Bare resistance wire, 0.5 mm thick, is wound at 1 mm pitch over the middle 340 mm of a ceramic tube 50 mm in diameter, and it needs a covering that holds and protects the turns. At each end, from 170 to 175 mm from the tube's middle, the last turns are welded to the margin of a metal band 1.5 mm thick; beyond 175 mm the band carries bolted ears that must stay free. The margin is open for 26 degrees at the ears, about 12 mm; the band itself bends out there into the ears, which stand 3 mm apart so that a bolt can draw it tight. The wire gives off 300 W continuously in damp outdoor air and may rise 375 K, with the next tube 80 mm away, centre to centre, and cooling air rising in between. We make 1200 wound tubes a year.

The covering has to fill the 0.5 mm gaps between turns, pass heat, shed damp and stand a rise of 375 K, which is 415 °C in air of 40 °C. A silicone-bound ceramic resistor cement made for that rise does all four. It is poured round the upright tube in a split sleeve and cured, so it needs no shape of its own beyond a plain cylinder.

The outside is 58 mm. That puts 3.5 mm over the turns and still 2 mm over the welded turns, which lie higher on the bands. It leaves 22 mm between neighbouring tubes for air. The surface is π x 58 x 349 mm = 0.064 m², so 300 W makes 4.7 kW/m².

The cement is 349 mm long and stops 0.5 mm short of the ears at each end. It therefore buries the welds and almost all of the bands' margins, and leaves the bolted part clean. For that, the sleeve's floor must also plug the opening of the lower band down to the tube; else wet cement runs through it and sets between the ears.

The model, in build123d:

```python
"""Wire bedding. Ceramic cement: it runs in between the turns, and buries them, their welds and the bands' margins.

The model cuts the winding out as a plain sleeve and each margin as a closed ring, so it lacks the cement in their gaps.
"""

from build123d import *

TUBE_D = 50
WIRE_D, TURNS, WIRE_PITCH = 0.5, 340, 1  # 54 m of 80/20 nickel-chromium at 5.55 ohm a metre, 300 W a tube
WINDING_L = TURNS * WIRE_PITCH
ANCHOR_TURNS, BAND_MARGIN = 3, 5  # at each end the wire runs up onto the margin of its band
BAND_T = 1.5
BED_D, BED_L = 58, WINDING_L + 2 * BAND_MARGIN - 1  # the cement in which the wire is buried
BASE = (Align.CENTER, Align.CENTER, Align.MIN)


def make_winding():
    with BuildPart() as winding:
        Cylinder(TUBE_D / 2 + WIRE_D, WINDING_L / 2, align=BASE)
        with Locations((0, 0, WINDING_L / 2 - WIRE_PITCH)):
            Cylinder(TUBE_D / 2 + BAND_T + WIRE_D, (ANCHOR_TURNS + 1) * WIRE_PITCH, align=BASE)
        with Locations((0, 0, WINDING_L / 2)):
            Cylinder(TUBE_D / 2 + BAND_T, BAND_MARGIN, align=BASE, mode=Mode.SUBTRACT)
        mirror(about=Plane.XY)
        Hole(TUBE_D / 2)
    return winding.part


with BuildPart() as bed:
    Cylinder(BED_D / 2, BED_L)
    Hole(TUBE_D / 2)
    add(make_winding(), mode=Mode.SUBTRACT)
    with Locations(Pos(Z=WINDING_L / 2), Rot(X=180) * Pos(Z=WINDING_L / 2)):
        Cylinder(TUBE_D / 2 + BAND_T, BAND_MARGIN, align=BASE, mode=Mode.SUBTRACT)

result = bed.part
```
